Two 4 mm robot leads, side by side with centres 4.4 mm apart, pass under a steel strap on their way to a moving wrist. The strap's channel is 14 mm wide and 7 mm high inside, 9 mm long along the leads, with 1 mm radii in its upper corners. Something must fill the space above the leads and grip them without marking their jackets, and stay with the strap when it is taken off. The place is dry and under a cover; one per robot, 1,200 a year.

The leads fill 4 mm of the 7 mm channel, so 3 mm is left above them. A 4 mm foam pad is squeezed by a quarter over each lead. That grips both leads even if their diameters differ a little, where a hard block would hold only the thicker one.

The pad is a plain rectangle, die cut from sheet. It is 9 mm long, like the strap, so the strap's edges do not reach the jackets. Its width of 11.5 mm covers the leads' 8.4 mm and leaves 1.25 mm at each side, which keeps it clear of the strap's corner radii and lets it lie flat. Its own corners have a 1 mm radius.

It is glued to the strap's underside, so strap and pad come off together.

The part in OpenSCAD (millimetres):

```openscad
// Wrist clamp pad.

$fn = 96;

saddle_gap = 14;
saddle_width = 9;
saddle_t = 1;
wrist_pad = 4;

module rounded_box(w, h, r) {
    offset(r = r)
        square([w - 2 * r, h - 2 * r], center = true);
}

linear_extrude(height = wrist_pad)
    rounded_box(saddle_width, saddle_gap - 2 * saddle_t - 0.5, 1);
```
